Two rings on a manual lens need a hard end to their turn, and one small part, used twice per lens (40,000 a year), should serve both. Each sits in an M2 x 0.4 thread in aluminium whose first 0.8 mm is opened to 2.05 mm; measured from the face around that hole, one place is 4 mm thick, and the other is tapped 4.4 mm deep. The part must stand up into a 3.2 mm wide arc whose wall lies 0.2 to 2 mm above the face (0.4 to 2.2 mm at one end of travel) and takes 76 N sideways, or into a recess 2.25 mm high that brings 71 N, and it has to survive damp and -20 °C.

Sideways force on a short stud makes bending the question. The worst case is the arc at the end where its wall stands off: 76 N acts about 0.96 mm above the face, and the first full thread is 0.8 mm below it. That gives 134 N mm, or about 400 MPa on a 1.51 mm thread root if the head's seat gives no support. I use 304 stainless steel, cold-worked to class 80, with a yield of 600 MPa.

The head does the stopping. It is 2.8 mm across, 0.4 mm less than the arc, and 1.7 mm high, so it clears the floor of both places. Its rim is rounded by 0.2 mm. The shank is 3.8 mm long and stays inside the 4 mm wall.

A plain 1.72 mm neck, the blank size for a rolled thread, lets the head seat flat. A 0.4 mm slot takes the driver.

The part in FreeCAD (millimetres):

```python
"""Stop screw."""

import FreeCAD as App
import Part
from FreeCAD import Vector

M16 = 1.6
M2 = 2
PITCH = {M16: 0.35, M2: 0.4}
BLANK = {M16: 1.37, M2: 1.72}
STOP_L = 3.8
STOP_HEAD_D = 2.8
STOP_HEAD_L = 1.7
SLIT_W = 0.4
SLIT_DEEP = 0.5

d = M2
length = STOP_L
head_d = STOP_HEAD_D
head_l = STOP_HEAD_L

section = [
    (0, -length),
    ((d - PITCH[d]) / 2, -length),
    (d / 2, PITCH[d] / 2 - length),
    (d / 2, -PITCH[d]),
    (BLANK[d] / 2, -PITCH[d]),
    (BLANK[d] / 2, 0),
    (head_d / 2, 0),
    (head_d / 2, head_l),
    (0, head_l),
]
points = [Vector(x, 0, z) for x, z in section]
profile = Part.Face(Part.makePolygon(points + points[:1]))
screw = profile.revolve(Vector(0, 0, 0), Vector(0, 0, 1), 360)
top_edges = [e for e in screw.Edges if e.BoundBox.ZMin > head_l - 0.01]
screw = screw.makeFillet(0.2, top_edges)

slit = Part.makeBox(
    2 * head_d,
    SLIT_W,
    SLIT_DEEP,
    Vector(-head_d, -SLIT_W / 2, head_l - SLIT_DEEP),
)

result = screw.cut(slit)
Part.show(result)
```
